Floor of a benchtop centrifuge. In mm: x rearward, y left of the rotor axis, z above the bench.

- Underside z 20, on feet at x -235, 234, y ±243.
- 14 kg motor and rotor on three M8 buffers, radius 105; their studs end at z 4.
- Three bowl posts, M5, radius 145; one post and one buffer lie on +x.
- Steel burst ring on four diagonal legs, radius 218 to 226.
- Lock wall: M6, x -210, y ±90, ±195.
- Hinges: M5, x 249.5, y ±161, ±199, on a deck with underside z 271.
- Gas spring, 300 N: M5, x 80, 104, y 191.
- 80 mm fan, rear: 76 bore, y 0, z 76.
- Power board: x -182, -84, y 0, ±94. Choke, rectifier and resistor take free places.
- Protective earth: M4 studs at x 110, y -215 for the mains inlet and x 222, y -100 for motor and housing.
- Front panel, fascia: M4, x -261, y ±110, ±200.
- Rear cover: M4, y ±254, z 48.
- 1,000 a year.

The floor must carry the motor between feet 469 mm apart, take the burst ring's legs and give the hinges a footing 251 mm above its underside. One laser-cut sheet of 4 mm mild steel does all three. It welds to the ring's legs. Its rear edge folds up and rises in two posts, whose tops fold forward under the deck, so the hinges need no separate brackets.

Taken as a flat strip 526 mm wide, the floor sags 137 x 469³ / (48 x 210,000 x 2,805) = 0.5 mm under the motor. A 2 mm sheet would sag eight times as much, about 4 mm, which is all the room under the buffer studs.

The posts are 56 mm wide, which leaves 6 mm of steel outside the hinge holes. Those holes are 6 mm, so the M5 screws can shift 0.5 mm for scatter in the folds. A 96 mm tab between the posts carries the fan. Zinc plating follows the welding and so covers the seams.

The part in CadQuery (millimetres):

```python
"""Base. Heavy plate. Its rear edge is folded up, carries the fan, and rises in two posts to the hinges"""

import math

import cadquery as cq

FRONT, REAR, HALF, FLOOR, DECK = -271, 265, 267.5, 20, 273
SHEET = 2
PLATE = 4
BASE = FLOOR + PLATE
FEET = [(x, y) for x in (-235, 234) for y in (-243, 243)]
CLINCH = {4: 5.4, 6: 8.7}  # holes for self-clinching nuts
PANEL_SCREWS, TONGUE_SCREWS = ([(FRONT + 10, side * y) for side in (-1, 1)] for y in (110, 200))
BASE_SCREWS = [(-254, 48), (254, 48)]
FAN = 80
FAN_BORE = 76
FAN_Z = 76
FAN_HOLES = [(x, y) for x in (-71.5 / 2, 71.5 / 2) for y in (-71.5 / 2, 71.5 / 2)]  # 80 mm fan
HINGE_X = 258
HINGES = (-180, 180)
FORK_W = 50
BRACKET_T = 6
BRACKET_STUDS = [(-12, -37.5), (12, -37.5)]
STRUT_Y, STRUT_FOOT = 220, 92
FORK_SCREWS = [(-8.5, -19), (-8.5, 19)]
WALL_X = -232
WALL_SCREWS = [(WALL_X + 22, y) for y in (-195, -90, 90, 195)]
THIRDS = [math.radians(a) for a in (0, 120, 240)]
POSTS = [(145 * math.cos(a), 145 * math.sin(a)) for a in THIRDS]
BUFFERS = [(105 * math.cos(a), 105 * math.sin(a)) for a in THIRDS]
POWER = (-133, 0)
POWER_HOLES = [(u, v) for u in (-49, 49) for v in (-94, 0, 94)]
RESISTOR, RESISTOR_SCREWS = (-10, 160), [(-17.5, -18.5), (17.5, 18.5)]
CHOKE = (0, -236)
CHOKE_SCREWS = [(-45, 0), (45, 0)]
RECTIFIER = (-105, -235)
BASE_EARTHS = [(110, -215), (222, -100)]
BRACKET = (STRUT_FOOT, STRUT_Y + 2.5 + BRACKET_T)


def spots(place, points):
    return [(place[0] + x, place[1] + y) for x, y in points]


def holes(points, d, plane):
    """Holes square to a plane, through the plate to each side of it."""
    return plane.pushPoints(points).circle(d / 2).extrude(PLATE, both=True)


front, rear, top, ledge = FRONT + 2.5, REAR - SHEET, DECK - SHEET, HINGE_X - 22
back = cq.Workplane("YZ", origin=(rear, 0, 0))
floor = cq.Workplane("XY", origin=(0, 0, BASE))
roof = cq.Workplane("XY", origin=(0, 0, top))

# folded plate
base = (
    cq.Workplane("XZ")
    .polyline([(front, FLOOR), (rear, FLOOR), (rear, top), (ledge, top), (ledge, top - PLATE),
               (rear - PLATE, top - PLATE), (rear - PLATE, BASE), (front, BASE)])
    .close()
    .extrude(HALF, both=True)
    .edges("|Y and >>X[-2]").fillet(PLATE)
    .edges("|Y and >X").fillet(2 * PLATE)
)

# rear edge, fan mount and hinge posts
fan_top = FAN_Z + FAN / 2 + 8
silhouette = (
    cq.Sketch()
    .push([(0, 30)]).rect(2 * HALF - 9, 60)
    .push([(0, fan_top / 2)]).rect(FAN + 16, fan_top)
    .push([(y, DECK / 2) for y in HINGES]).rect(FORK_W + 6, DECK)
    .clean()
)
base = base.intersect(back.placeSketch(silhouette).extrude(FRONT - REAR))

# holes in the rear edge and the hinge ledges
base = (
    base
    .cut(holes([(0, FAN_Z)], FAN_BORE, back))
    .cut(holes(spots((0, FAN_Z), FAN_HOLES), 5.3, back))
    .cut(holes(BASE_SCREWS, 4, back))
)
for y in HINGES:
    base = base.cut(holes(spots((HINGE_X, y), FORK_SCREWS), 6, roof))

# holes in the floor
base = (
    base
    .cut(holes(FEET, CLINCH[6], floor))
    .cut(holes(POSTS, 5.5, floor))
    .cut(holes(WALL_SCREWS, 6.6, floor))
    .cut(holes(BUFFERS, 9, floor))
    .cut(holes(spots(BRACKET, BRACKET_STUDS), 5, floor))
    .cut(holes(spots(RESISTOR, RESISTOR_SCREWS) + spots(CHOKE, CHOKE_SCREWS) + [RECTIFIER, *BASE_EARTHS], 4, floor))
    .cut(holes(spots(POWER, POWER_HOLES), 4.2, floor))
    .cut(holes(PANEL_SCREWS + TONGUE_SCREWS, 5, floor))
)

result = base
```
